The head of a driverless pallet truck needs a lower side wall round both flanks, two slanted corners and the nose. It closes round a base plate 6.35 mm thick, whose underside is 15 mm above the floor. In plan (x forward from the back of the 7.94 mm rear wall, whose ends the side wall covers, y from the middle) that plate has corners at 183/±327 and 247/±194 mm, rounded to R5. Two contact collars, 54 x 32 mm with R5 corners, pass through the nose at y ±46, 78 mm above the floor. Their plastic block stands on the base plate, 0.6 mm behind the nose and out to y ±75. A charging coil behind the nose starts 118 mm above the floor and needs 20 mm free of steel. Each front corner has a lamp strip between 66 and 92 mm of height, reaching 38 mm back along the flank and 100 mm along the slanted face. A plastic band closes the head above. It is screwed to four steel tabs, 24 mm wide, which are welded to the inside of this wall: one on each flank at x 40, from 105 mm of height upward, and two on the nose at y ±177, from 72 mm upward. 300 a year are needed.

The wall has to follow the base plate, so it is one strip of 3.04 mm S235, laser-cut and bent four times: 64 degrees at each flank and 26 degrees at each side of the nose. The inside radius of 5 mm matches the plate's corners, so the two can be welded all round: with a fillet inside, but from below between y ±80, where a fillet would hold the contact block off the nose.

The top edge lies at 92 mm, level with the top of the lamp strips. The lamp windows are therefore notches open at the top, and a lens can be set in from above. At the nose that height would cut into the contact openings, which reach 94.6 mm. There the edge rises to 98 mm over 176 mm of width, which closes the openings with a 3.4 mm bridge and keeps exactly 20 mm from the coil. The openings leave 0.6 mm round each collar. Toward the rear the edge steps up to 124 mm, which gives the band's flank tabs 19 mm of wall to be welded to.

The part in build123d (millimetres):

```python
"""Skirt."""

import math
from build123d import *

T_SHEET = 3.04
T_BASE = 6.35
BEND_R = 5
PLAY = 0.6
SIDES = (-1, 1)  # right, left
X, Y, Z = Vector(1, 0, 0), Vector(0, 1, 0), Vector(0, 0, 1)
UP = (Align.CENTER, Align.CENTER, Align.MIN)
GROUND = 15
BASE_Z = GROUND + T_BASE
HEAD_L, HEAD_HALF, CORNER_X, CORNER_Y = 250, 330, 65, 135
CORNER_ANGLE = math.degrees(math.atan2(CORNER_X, CORNER_Y))
SKIRT_Z, STEP_Z, STEP_X, NOSE_Z, NOSE_HALF = 92, 124, (50, 82), 98, 88
LAMP_Z, LAMP_H, LAMP_SIDE, LAMP_FRONT = 79, 26, 38, 100  # lengths from the corner
PAD_Y = 46
PAD_Z = 78
PAD_W = 50
PAD_H = 28
PAD_R = 3
PAD_COLLAR = 2
LOWER_POST, UPPER_POST = 115, 70
SHELF_Z = BASE_Z + LOWER_POST + T_SHEET  # top face
DECK_Z = SHELF_Z + UPPER_POST  # underside
CORNER_WAYS = [Vector(CORNER_X, -s * CORNER_Y).normalized() for s in SIDES]
CORNERS = [Vector(HEAD_L - CORNER_X, s * HEAD_HALF) for s in SIDES]
CORNER_IN = [Vector(-CORNER_Y, -s * CORNER_X).normalized() for s in SIDES]


def bent_section(points, t, r, plane=Plane.XY):
    """The section of a sheet whose outside follows the points, turning left."""
    with BuildSketch(plane) as section:
        with BuildLine():
            FilletPolyline(*points, radius=r + t)
            offset(amount=t, side=Side.LEFT)
        make_face()
    return section.sketch


def head_outline(inset=0, rear=0):
    """The head's plan, from the right rear corner round the nose."""
    a = math.radians(CORNER_ANGLE)
    side = (HEAD_L - CORNER_X - inset * math.tan(math.pi / 4 - a / 2), HEAD_HALF - inset)
    nose = (HEAD_L - inset, HEAD_HALF - CORNER_Y - inset * math.tan(a / 2))
    return both_sides([(rear, HEAD_HALF - inset), side, nose])


def both_sides(half):
    """An outline from its left half, which runs from the rear to the front."""
    return [(x, -y) for x, y in half] + half[::-1]


def lamp_cut(side):
    """The room of a corner lens, cut square through the side and the corner face."""
    at, way, inward = (v[side > 0] for v in (CORNERS, CORNER_WAYS, CORNER_IN))
    rear, front = at - X * LAMP_SIDE, at + way * LAMP_FRONT
    points = [rear + Y * side * 10, at + Vector(20, side * 10), front - inward * 10, front + inward * 10, rear - Y * side * 10]
    with BuildSketch(Plane.XY.offset(LAMP_Z - LAMP_H / 2)) as plan:
        Polygon(*[(p.X, p.Y) for p in points[::-side]], align=None)
    return plan.sketch


def seam_outline(top):
    """Seen from the side: all above or below the seam between skirt and band."""
    with BuildSketch(Plane.XZ) as outline:
        Polygon((-1, STEP_Z), (STEP_X[0], STEP_Z), (STEP_X[1], SKIRT_Z), (HEAD_L + 1, SKIRT_Z), (HEAD_L + 1, top), (-1, top), align=None)
    return outline.sketch


with BuildPart() as skirt:
    extrude(bent_section(head_outline(), T_SHEET, BEND_R, Plane.XY.offset(GROUND)), STEP_Z - GROUND, dir=Z)
    extrude(seam_outline(DECK_Z), HEAD_HALF + 1, both=True, mode=Mode.SUBTRACT)
    with Locations((HEAD_L - T_SHEET / 2, 0, SKIRT_Z)):
        Box(T_SHEET, 2 * NOSE_HALF, NOSE_Z - SKIRT_Z, align=UP)
    for side in SIDES:
        extrude(lamp_cut(side), LAMP_H, dir=Z, mode=Mode.SUBTRACT)
    with BuildSketch(Plane.YZ.offset(HEAD_L)):
        with Locations(*[(s * PAD_Y, PAD_Z) for s in SIDES]):
            RectangleRounded(PAD_W + 2 * (PAD_COLLAR + PLAY), PAD_H + 2 * (PAD_COLLAR + PLAY), PAD_R + PAD_COLLAR + PLAY)
    extrude(amount=-T_SHEET, mode=Mode.SUBTRACT)

result = skirt.part
```
